Six small winches stand in a ring on a plate and pull ropes down through it. A rope that goes slack must stay on its spool, and that is this part's job. Heights are from the plate's top, radii from the ring's centre.

- Six eyelets lie on the plate with flanges 6 mm across and 1.2 mm high: at 36 mm radius at 0°, 120° and 240°, and at 30 mm between them. They must be held down.
- Above each eyelet lies a spool on a radial axis 37 mm up, with cheeks of 24 mm. The outer set's windings lie at 33.8 to 40.8 mm radius, the inner set's at 28.8 to 35.8 mm. Spools slide in from outside.
- The rope is 0.8 mm and is threaded from above, straight down through the drum. It comes out 6.5 mm to the anticlockwise side of the spool's axis, seen from above, at 38.8 mm radius in the outer set and 33.8 mm in the inner set. Once wound, it leaves the 20 mm drum on that side too.
- A 12 mm hose slides down the middle.
- Three M2.5 screws come up through the plate at 35 mm radius, at 90°, 210° and 330°. They also carry the arm that hangs under the plate, about 0.4 kg.
- Stay within 49 mm radius and 55 mm height.

Five a year.

One piece does all six winches, because the eyelets already fix where everything stands. A 92 mm foot, 6 mm thick, has a recess over each eyelet's flange. The recesses place the guide and hold the eyelets down.

Over each winding stands a collar of 25 mm bore on a pedestal. It clears the cheeks by 0.5 mm, so a 0.8 mm rope can't get past wherever the collar covers them. Each collar is 12.5 mm long and open toward the outside, with a small chamfer, so the spool slides in. A 4 mm hole on top lets the rope be threaded with its 3.2 mm end sleeve, and a funnel through the pedestal leads it to its eyelet.

Two plainer forms fail. A collar with an 18 mm gap on top prints without support, but the gap bares a quarter of the cheeks' rims, and a slack rope can ride over a cheek there. So the collar is closed, and its hole lies over the winding and ends where the outer cheek begins. A rope can still be renewed through it.

And a funnel with an upright outer wall ends at 33.2 mm radius in the inner set, while the ropes come down at 33.8 mm and land on the collar's floor; in the outer set it ends at 39.2 mm, level with the rope's side. So the outer wall leans out between foot and collar: from 33.2 to 35 mm in the inner set, and from 39.2 to 40 mm in the outer. That gives the rope 0.8 mm of room and leaves 2.2 mm of pedestal, which still covers the cheek.

It is printed in PETG, standing on its foot. The crowns of the collars overhang too far to print in the air, so they need support. It is pulled out through the collars' open ends, and a 4 mm rod pushed up through each funnel clears what is left. A spool is then turned in each collar, and any scar that rubs is scraped off. The screws pull into three melted-in inserts. The 14 mm centre bore is flared on top and steadies the hose.

CAD program (build123d, mm):

```python
"""Tendon guide. Six guards keep the ropes on their spools. The foot sits over the eyelets' flanges, which place it; its bore steadies the hose."""

import math
from build123d import *

WINCHES = 6
HOUSING_IN = 61
HALF_H = 27
INSERT_D = 3.5
SERVO_H = 36.6
SERVO_TAB_H = 26.6
SHAFT_Z = HALF_H + 10
SERVO_BASE_X = HOUSING_IN + SERVO_TAB_H
SERVO_TOP_X = SERVO_BASE_X - SERVO_H
SPLINE_TOP = 5.8
HORN_WEB = 2
HORN_FACE = SPLINE_TOP + HORN_WEB
SPOOL_D = 24
LONG_HUB = 5
HUBS = (0, LONG_HUB) * 3
GUIDE_D, GUIDE_T, GUIDE_BORE, GUIDE_FLARE = 92, 6, 14, 2  # tendon guide on top of the plate
GUARD_GAP, GUARD_WALL, GUARD_L, GUARD_SETBACK = 0.5, 2.5, 12.5, 1  # a guard stands closer to the cheeks than the rope is thick
ROPE_HOLE_Y, ROPE_HOLE_Z, THREADING_HOLE = 6.5, 4.4, 4  # where the rope crosses the drum, and the hole above for rope and end sleeve
FUNNEL_W, FUNNEL_THROAT, FUNNEL_WALL = 6.4, 4.4, 2.2  # the wall is what a funnel leaves of the pedestal at the collar
EYELET_FLANGE_D = 6
EYELET_FLANGE_T = 1.2
EYELET_PLAY = 0.2
UPPER_TENDON_R, LOWER_TENDON_R = 36, 30
TENDONS = [((UPPER_TENDON_R, LOWER_TENDON_R)[k % 2], k * 360 / WINCHES) for k in range(WINCHES)]  # radius, angle
FLANGE_SCREWS = [(35, 90 + 120 * k) for k in range(3)]
UP = (Align.CENTER, Align.CENTER, Align.MIN)


def polar(radius, angle):
    return radius * math.cos(math.radians(angle)), radius * math.sin(math.radians(angle))


def turned(outline):
    """A half section (radius, z), ready to be revolved about Z."""
    with BuildSketch(Plane.XZ) as half:
        with BuildLine():
            Polyline(*outline, close=True)
        make_face()
    return half.sketch


def guard(tendon_radius, hub):
    """A collar round one spool, on a pedestal. The rope is threaded through a hole in its top, and a funnel leads it down to its eyelet."""
    bore, face = SPOOL_D / 2 + GUARD_GAP, SERVO_TOP_X - HORN_FACE - hub - GUARD_SETBACK
    inside, outside = tendon_radius - FUNNEL_W / 2, face - FUNNEL_WALL
    with BuildPart() as funnel:
        with BuildSketch(Plane.YZ.offset(inside)):
            Polygon((-FUNNEL_W / 2, GUIDE_T), (FUNNEL_W / 2, GUIDE_T), (bore - 0.5, SHAFT_Z - 4), (bore - 0.5, SHAFT_Z), (-FUNNEL_W / 2, SHAFT_Z), align=None)
        extrude(amount=outside - inside)
        with BuildSketch(Plane.XZ):  # the outer wall leans out, to catch the rope where it leaves the drum
            Polygon((inside + FUNNEL_W, GUIDE_T), (outside, GUIDE_T), (outside, SHAFT_Z - bore), align=None)
        extrude(amount=SPOOL_D, both=True, mode=Mode.SUBTRACT)
    with BuildPart() as part:
        with BuildSketch(Plane.YZ.offset(face)):
            with Locations((0, GUIDE_T)):
                Rectangle(2 * (bore + GUARD_WALL), SHAFT_Z - GUIDE_T, align=(Align.CENTER, Align.MIN))
            with Locations((0, SHAFT_Z)):
                Circle(bore + GUARD_WALL)
                Circle(bore, mode=Mode.SUBTRACT)
        extrude(amount=-GUARD_L)
        chamfer(part.faces().sort_by(Axis.X)[-1].edges().filter_by(lambda e: e.geom_type == GeomType.CIRCLE and e.radius < bore + 1), 0.6)
        add(funnel.part, mode=Mode.SUBTRACT)
        with Locations((face + GUARD_SETBACK - ROPE_HOLE_Z, ROPE_HOLE_Y, SHAFT_Z)):
            Cylinder(THREADING_HOLE / 2, SPOOL_D, align=UP, mode=Mode.SUBTRACT)
    return part.part


guards = [Rot(0, 0, angle) * guard(radius, hub) for (radius, angle), hub in zip(TENDONS, HUBS)]
seat, throat = EYELET_FLANGE_D / 2 + EYELET_PLAY, FUNNEL_THROAT / 2
with BuildPart() as eye:
    revolve(turned([(0, 0), (seat, 0), (seat, EYELET_FLANGE_T), (throat, EYELET_FLANGE_T + seat - throat), (throat, GUIDE_T / 2),
                    (FUNNEL_W / 2 - 0.2, GUIDE_T), (0, GUIDE_T)]), Axis.Z)
with BuildPart() as part:
    Cylinder(GUIDE_D / 2, GUIDE_T, align=UP)
    with Locations((0, 0, GUIDE_T)):
        CounterSinkHole(GUIDE_BORE / 2, GUIDE_BORE / 2 + GUIDE_FLARE, counter_sink_angle=60)
    with Locations(*[polar(*s) for s in FLANGE_SCREWS]):
        Hole(INSERT_D / 2)
    with Locations(*[polar(*t) for t in TENDONS]):
        add(eye.part, mode=Mode.SUBTRACT)
    add(guards)

result = part.part
```
